A folding arm on a toy quadcopter turns on this pin. Datum: the outer face of the front cheek, measured along the axis.

The front cheek runs from 0 to 1.05 and the rear one from 6.55 to 7.6. Both are ABS with a 1.44 mm hole; the front hole is held to -0.03/+0.035. Between them the arm's ABS lug, 5.3 wide with a 1.5 mm bore, must turn freely through 90 degrees.

The pin is pushed in from the front by hand press, and must stay in through daily folding and 1 m drops. When a child forces the arm past its stop, the lug loads the pin with 56 N across its axis. The front end stays in view. 400,000 a year.

The 56 N bends the pin between cheeks whose middles are 6.55 apart: 56/8 x (13.1 - 5.3) = 55 N mm. In a 1.4 mm shank that is about 200 MPa, too much for plastic but comfortable for cold-headed steel.

Only the front cheek holds it. A knurl 1.52 over its crests and 1.05 long sits just under the head. In the 1.44 hole it is 0.08 tight, and because the hole is wider than the shank, plastic can flow into the grooves. The rest of the shank is 1.4, so it passes both cheeks freely and leaves the lug 0.1 of play.

The head, 1.8 x 0.4, stops the pin at depth, and 7.6 of shank reaches the rear cheek's outer face. A 0.2 chamfer finds the holes. At 400,000 a year heading suits it: head and point form in one blow. Nickel plating keeps the visible end from rusting.

The model, in CadQuery:

```python
"""Hinge pin. The head bears on z = 0, the shank points down."""

import cadquery as cq

CHEEK_IN = 2.75
CHEEK_OUT = 3.8
PIN_D, PIN_L, PIN_HEAD_D, PIN_HEAD_H, PIN_POINT = 1.4, 7.6, 1.8, 0.4, 0.2
PIN_KNURL_D = 1.52

result = (
    cq.Workplane("XY")
    .circle(PIN_HEAD_D / 2)
    .extrude(PIN_HEAD_H)
    .union(cq.Workplane("XY").circle(PIN_D / 2).extrude(-PIN_L))
    # The knurl, drawn over its crests, bites in the front cheek; the seat is wider than the shank, so the plastic flows into the grooves
    .union(cq.Workplane("XY").circle(PIN_KNURL_D / 2).extrude(-(CHEEK_OUT - CHEEK_IN)))
    .faces("<Z")
    .edges()
    .chamfer(PIN_POINT)
    .faces(">Z")
    .edges()
    .fillet(PIN_POINT)
)
```
